Wanted: the wheel by which people open and shut a 2 inch line valve, often with wet or gloved hands. Volume is 20,000 a year, in damp plant rooms.

Zero is the shoulder of the stem on which the wheel sits. Above it the stem is a 9.9 mm square with its corners turned to 12.9 mm, up to 8.5 mm. An M6 stud then rises to 17 mm. A thin nut, 10 mm across flats and 3 mm high, clamps the wheel together with a flat 21 mm disc, 0.5 mm thick.

The wheel may sweep 120 mm and stand up to 50 mm high. A nut 16 mm below zero must stay within a spanner's reach. Someone may pull with 250 N at 50 mm radius, which is 12.5 N m. There has to be a place for a mark that shows the closing direction. Keep it light.

Die casting in aluminium A380 suits this volume and keeps the wheel light. The square socket is cast to size, with 0.5° of draft, so nothing needs machining. A powder coat protects it. The socket is plugged while the wheel is coated: near its roof it has only 0.05 mm a side over the stem's square, and the coat is some 0.06 to 0.1 mm thick.

Five lugs reach 52 mm radius, inside the 60 mm allowed, and give wet hands something to push on. The rim is 80 mm across and stands 9.5 mm above the hub's underside, which leaves finger room. Five spokes join them, and a small shelf between two spokes takes the closing mark.

The socket is 8.8 mm deep, a little more than the stem's square. The nut therefore clamps the 2 mm roof over it and pulls the hub down on the shoulder. At 12.5 N m, four half-faces of 4.1 by 8.5 mm carry about 43 MPa each if evenly pressed.

Hub and lugs are cored from below, to avoid thick places and save metal. A shallow dish on the hub holds the disc.

The model, in FreeCAD:

```python
"""Handwheel."""

import math

import FreeCAD as App
import Part
from FreeCAD import Vector

EDGE = 0.5
DIE_DRAFT = 4
SQUARE = 10
ARMS = 5
WHEEL_R, RIM_IN, RIM_FOOT, RIM_TOP, PARTING = 40, 34.5, 9.5, 25, 15.5
LUG_R, LUG_W, LUG_FLARE, LUG_CORNER, LUG_DRAFT = 52, 9, 12, 2, 2
LUG_ROOT, LUG_TIP = (9.7, 24.5), (14, 19)
HUB_R, HUB_H, DISH_R, DISH_DEPTH = 16.5, 11.5, 14, 0.7
SPOKE_W, SPOKE_H, SPOKE_BLEND, SHELF_R, SHELF_T, ROUND = 6.5, 7.5, 2, 27.5, 2.5, 1.2
HUB_BOSS_R, WHEEL_WALL, POCKET_R, POCKET_L, POCKET_W = 9.5, 3, 42.5, 8, 4.5
SOCKET_DRAFT, SOCKET_CORNER, ROOF_T, TIP_HOLE = 0.5, 0.8, 2, 6.6  # square cast to size, and the roof over it on which the nut clamps

ORIGIN, Z_AXIS = Vector(0, 0, 0), Vector(0, 0, 1)


def slope(angle):
    return math.tan(math.radians(angle))


def arc(start, end, radius):
    """Flat arc that bulges to the left of its way, or to the right if the radius is negative."""
    chord = end - start
    sagitta = abs(radius) - math.sqrt(radius ** 2 - (chord.Length / 2) ** 2)
    left = Vector(-chord.y, chord.x, 0).normalize()
    middle = (start + end) * 0.5 + left * math.copysign(sagitta, radius)
    return Part.Arc(start, middle, end).toShape()


def rounded(points, rounds=()):
    """Closed polygon; rounds are (corner index, radius)."""
    radii = dict(rounds)
    corners = []
    for i, p in enumerate(points):
        if i not in radii:
            corners.append((p, p, None))
            continue
        r = radii[i]
        u = (points[i - 1] - p).normalize()
        v = (points[(i + 1) % len(points)] - p).normalize()
        half = u.getAngle(v) / 2
        start, end = p + u * (r / math.tan(half)), p + v * (r / math.tan(half))
        middle = p + (u + v).normalize() * (r / math.sin(half) - r)
        corners.append((start, end, Part.Arc(start, middle, end).toShape()))
    edges = []
    for i, (start, end, bend) in enumerate(corners):
        edges.append(Part.makeLine(corners[i - 1][1], start))
        if bend:
            edges.append(bend)
    return Part.Wire(edges)


def lathed(points, rounds=(), angle=360):
    """A half section in the XZ plane, revolved; rounds are (corner index, radius)."""
    section = Part.Face(rounded([Vector(x, 0, z) for x, z in points], rounds))
    return section.revolve(ORIGIN, Z_AXIS, angle)


def around(shape):
    """The shape, once for each arm."""
    return [shape.rotated(ORIGIN, Z_AXIS, i * 360 / ARMS) for i in range(ARMS)]


def dish(r):
    """Height of the cone that is the underside of spokes and shelf."""
    return RIM_FOOT * (r - HUB_R) / (RIM_IN - HUB_R)


def lug_outline(z, inset):
    """Base circle with five lugs that flare into it, drawn in by the inset."""
    y = LUG_W / 2 + LUG_FLARE
    x = math.sqrt((WHEEL_R - EDGE + LUG_FLARE) ** 2 - y ** 2)
    toe = math.atan2(y, x)
    base, flare, corner = WHEEL_R - EDGE - inset, LUG_FLARE + inset, LUG_CORNER - inset
    tip, side = LUG_R - inset, LUG_W / 2 - inset
    foot_x, foot_y = base * math.cos(toe), base * math.sin(toe)

    def at(arm, px, py):
        a = 2 * math.pi * arm / ARMS
        return Vector(px * math.cos(a) - py * math.sin(a), px * math.sin(a) + py * math.cos(a), z)

    edges = []
    for i in range(ARMS):
        p = [at(i, foot_x, -foot_y), at(i, x, -side),
             at(i, tip - corner, -side), at(i, tip, corner - side),
             at(i, tip, side - corner), at(i, tip - corner, side),
             at(i, x, side), at(i, foot_x, foot_y), at(i + 1, foot_x, -foot_y)]
        edges += [
            arc(p[0], p[1], flare),
            Part.makeLine(p[1], p[2]),
            arc(p[2], p[3], -corner),
            Part.makeLine(p[3], p[4]),
            arc(p[4], p[5], -corner),
            Part.makeLine(p[5], p[6]),
            arc(p[6], p[7], flare),
            arc(p[7], p[8], -base),
        ]
    return Part.Wire(edges)


def wheel_lugs():
    """Five tapering lugs that flare into the rim."""
    inset = (RIM_TOP - PARTING) * slope(LUG_DRAFT)
    half = Part.makeLoft([lug_outline(PARTING, 0), lug_outline(RIM_TOP, inset)], True, True)
    root = RIM_IN + 1
    envelope = lathed([(0, LUG_ROOT[0]), (root, LUG_ROOT[0]), (LUG_R + 1, LUG_TIP[0]),
                       (LUG_R + 1, LUG_TIP[1]), (root, LUG_ROOT[1]), (0, LUG_ROOT[1])])

    def on_rim_of_envelope(edge):
        return all(abs(v.Z - PARTING) > 1 and math.hypot(v.X, v.Y) > root + 1
                   for v in edge.Vertexes)

    lugs = half.fuse(half.mirror(Vector(0, 0, PARTING), Z_AXIS)).common(envelope)
    lugs = lugs.makeFillet(ROUND, [e for e in lugs.Edges if on_rim_of_envelope(e)])
    return lugs.cut(Part.makeCylinder(RIM_IN + 2.5, RIM_TOP))


def pocket_outline(z, inset):
    """Slot in the first lug, drawn in by the inset."""
    r = POCKET_W / 2 - inset
    x0 = POCKET_R - (POCKET_L - POCKET_W) / 2
    x1 = POCKET_R + (POCKET_L - POCKET_W) / 2
    a, b, c, d = Vector(x0, -r, z), Vector(x1, -r, z), Vector(x1, r, z), Vector(x0, r, z)
    return Part.Wire([
        Part.makeLine(a, b),
        Part.Arc(b, Vector(x1 + r, 0, z), c).toShape(),
        Part.makeLine(c, d),
        Part.Arc(d, Vector(x0 - r, 0, z), a).toShape(),
    ])


def wheel_casting():
    lean, floor = slope(DIE_DRAFT), HUB_H - DISH_DEPTH
    # Rim and hub, drawn long: the underside trims them
    rim = lathed([(RIM_IN - lean * RIM_FOOT, 0), (WHEEL_R, 0), (WHEEL_R + lean, PARTING - 1),
                  (WHEEL_R - lean * (RIM_TOP - PARTING), RIM_TOP), (RIM_IN + lean * (RIM_TOP - RIM_FOOT), RIM_TOP)],
                 [(3, 1.8), (4, 1.8)])
    hub = lathed([(0, -HUB_H), (HUB_R + lean * HUB_H, -HUB_H), (HUB_R - lean * HUB_H, HUB_H),
                  (DISH_R, HUB_H), (DISH_R - EDGE, floor), (0, floor)], [(2, ROUND)])

    # Spokes
    r0, r1 = DISH_R, RIM_IN + 2
    top, height = dish(r0) + SPOKE_H, SPOKE_H + 5
    foot_w = (SPOKE_W + EDGE) / 2
    top_w = foot_w - height * slope(DIE_DRAFT / 2)
    section = Part.Face(rounded(
        [Vector(r0, -foot_w, top - height), Vector(r0, foot_w, top - height),
         Vector(r0, top_w, top), Vector(r0, -top_w, top)],
        [(i, SPOKE_W / 2 - EDGE) for i in range(4)]))
    spoke = section.extrude(Vector(r1 - r0, 0, dish(r1) - dish(r0)))
    wheel = rim.multiFuse([hub, *around(spoke)])

    def at_spoke_end(edge):
        return edge.Length < height and all(
            -6 < v.Z - dish(math.hypot(v.X, v.Y)) < SPOKE_H + 0.5
            for v in edge.Vertexes)

    wheel = wheel.makeFillet(SPOKE_BLEND, [e for e in wheel.Edges if at_spoke_end(e)])

    # Shelf for the closing mark
    wall = RIM_IN + 0.3
    wheel = wheel.fuse(lathed(
        [(SHELF_R - EDGE, 0), (r1, 0), (r1, PARTING), (wall + 0.3, PARTING),
         (wall, dish(wall) + SHELF_T), (SHELF_R, dish(SHELF_R) + SHELF_T)],
        [(5, 1), (4, 2)], 360 / ARMS))

    # Underside
    wheel = wheel.cut(lathed(
        [(0, -HUB_H), (LUG_R, -HUB_H), (LUG_R, PARTING), (WHEEL_R, PARTING),
         (WHEEL_R - 2 * lean * (PARTING - RIM_FOOT), RIM_FOOT), (RIM_IN, RIM_FOOT), (HUB_R, 0), (0, 0)],
        [(4, 2.5)]))
    wheel = wheel.fuse(wheel_lugs())

    # Hub and lugs are cored from below
    roof = floor - WHEEL_WALL
    groove = lathed([(HUB_BOSS_R, 0), (HUB_R - WHEEL_WALL, 0),
                     (HUB_R - WHEEL_WALL - lean * roof, roof), (HUB_BOSS_R + lean * roof, roof)],
                    [(2, 1), (3, 1)])
    pocket = Part.makeLoft([pocket_outline(RIM_FOOT, 0),
                            pocket_outline(LUG_TIP[1], lean * (LUG_TIP[1] - RIM_FOOT))], True, True)
    pocket = pocket.makeFillet(1, [e for e in pocket.Edges
                                   if all(v.Z > LUG_TIP[1] - 0.01 for v in e.Vertexes)])
    return wheel.cut(groove).cut(around(pocket))


def hub_core():
    """The square socket, and the hole for the stem's tip."""
    floor = HUB_H - DISH_DEPTH
    depth = floor - ROOF_T
    spread = depth * slope(SOCKET_DRAFT)

    def square(z, grow):
        s = SQUARE / 2 + grow
        return rounded([Vector(-s, -s, z), Vector(s, -s, z), Vector(s, s, z), Vector(-s, s, z)],
                       [(i, SOCKET_CORNER + grow) for i in range(4)])

    socket = Part.makeLoft([square(0, spread), square(depth, 0)], True, True)
    return socket.fuse(Part.makeCylinder(TIP_HOLE / 2, floor))


result = wheel_casting().cut(hub_core())
Part.show(result)
```
